A duct robot's tether ends at a block on the back of its chassis, which also carries two small fittings. Datum: centre of the chassis wall's rear face, Y up, Z rearward.

1. The wall is 9 mm thick aluminium with a 20 mm passage on the axis. It lies in a fork 48 mm wide and 100 mm high.
2. The tether's panel socket faces rearward on the axis. Its thread is M25 x 1.5, 8 mm long, under a 29 mm hexagon. Air tube and leads run forward from it.
3. A camera socket, M10 x 0.75 with 7 mm of thread, faces up. Its plug rises 33 mm above the seat and must stay under Y 63.
4. A relief vent, G1/8 with 7 mm of thread, faces down and must breathe from the chassis.
5. The tether pulls rearward with 800 N.
6. Dust and damp stay out.
7. We need 60 a year.

Threads facing three ways and one straight pull suit a solid block, so it is milled from 6061-T6, 32 x 54 x 26 mm.

The M25 thread is 10.5 mm deep and opens into a 20 mm passage that matches the wall's. The two side ports sit 11 mm from the wall, and 7 mm cross holes join them to the passage, so the camera's leads and the vent need no openings of their own in the chassis. The top face is at Y 27, which puts the camera plug's top at 60.

Four M4 screws run through the full depth into the wall and take 200 N each. Their heads are sunk 4.5 mm. A recess round the passage, 26 mm across and 1.2 mm deep, squeezes a 1.5 mm O-ring by 20%. The screws' tapped holes go through the wall outside this ring, so the screws are set with thread locker, which shuts them.

CAD program (CadQuery, mm):

```python
"""Tether anchor, drawn upside down: origin and Z are those of the brief, but Y points down."""

import math
import cadquery as cq

ANCHOR_W, ANCHOR_H, ANCHOR_T, ANCHOR_BORE, ANCHOR_PORTS = 32, 54, 26, 20, 11
TETHER_THREAD = 25
TETHER_PITCH = 1.5
G18 = 9.73
POINT = math.tan(math.radians(31))  # height of a drill's point over its radius


def tapped(section, d, pitch, depth):
    """A tapped hole, revolved about the section's y, which points out of the work at the mouth."""
    core = d - pitch  # Diameter of the drill.
    core = round(20 * core) / 20 if core <= 13 else round(4 * core) / 4
    drilled = depth + 1.7 * pitch  # Depth of the drill's full diameter.
    return (
        cq.Workplane(section)
        .polyline([
            (0, 0),
            (d / 2, 0),
            (d / 2, -depth),
            (core / 2, -depth),
            (core / 2, -drilled),
            (0, -drilled - POINT * core / 2),
        ])
        .close()
        .revolve(360, (0, 0), (0, 1))
    )


ANCHOR_POINTS = [(x, y) for x in (-9, 9) for y in (-21, 21)]

# M25 x 1.5 for the tether's socket
anchor_thread = tapped(cq.Plane.named("XZ", (0, 0, ANCHOR_T)), TETHER_THREAD, TETHER_PITCH, 10.5)

# with the O-ring's seat
anchor_passage = (
    cq.Workplane("XY")
    .circle(ANCHOR_BORE / 2)
    .extrude(14)
    .union(cq.Workplane("XY").circle(26 / 2).extrude(1.2))
)

# M10 x 0.75 for the camera socket
anchor_socket = tapped(
    cq.Plane(origin=(0, -ANCHOR_H / 2, ANCHOR_PORTS), xDir=(1, 0, 0), normal=(0, 0, -1)), 10, 0.75, 9
)

# G1/8 for the relief valve
anchor_valve = tapped(cq.Plane.named("XY", (0, ANCHOR_H / 2, ANCHOR_PORTS)), G18, 0.907, 9)

anchor_cross = (
    cq.Workplane("XZ", origin=(0, 0, ANCHOR_PORTS))
    .circle(7 / 2)
    .extrude(ANCHOR_H / 2, both=True)
)

result = (
    cq.Workplane("XY")
    .box(ANCHOR_W, ANCHOR_H, ANCHOR_T, centered=(True, True, False))
    .edges("|Z")
    .fillet(6)
    .faces(">Z")
    .workplane(origin=(0, 0, ANCHOR_T))
    .pushPoints(ANCHOR_POINTS)
    .cboreHole(4.5, 8, 4.5)
    .cut(anchor_thread)
    .cut(anchor_passage)
    .cut(anchor_socket)
    .cut(anchor_valve)
    .cut(anchor_cross)
)
```
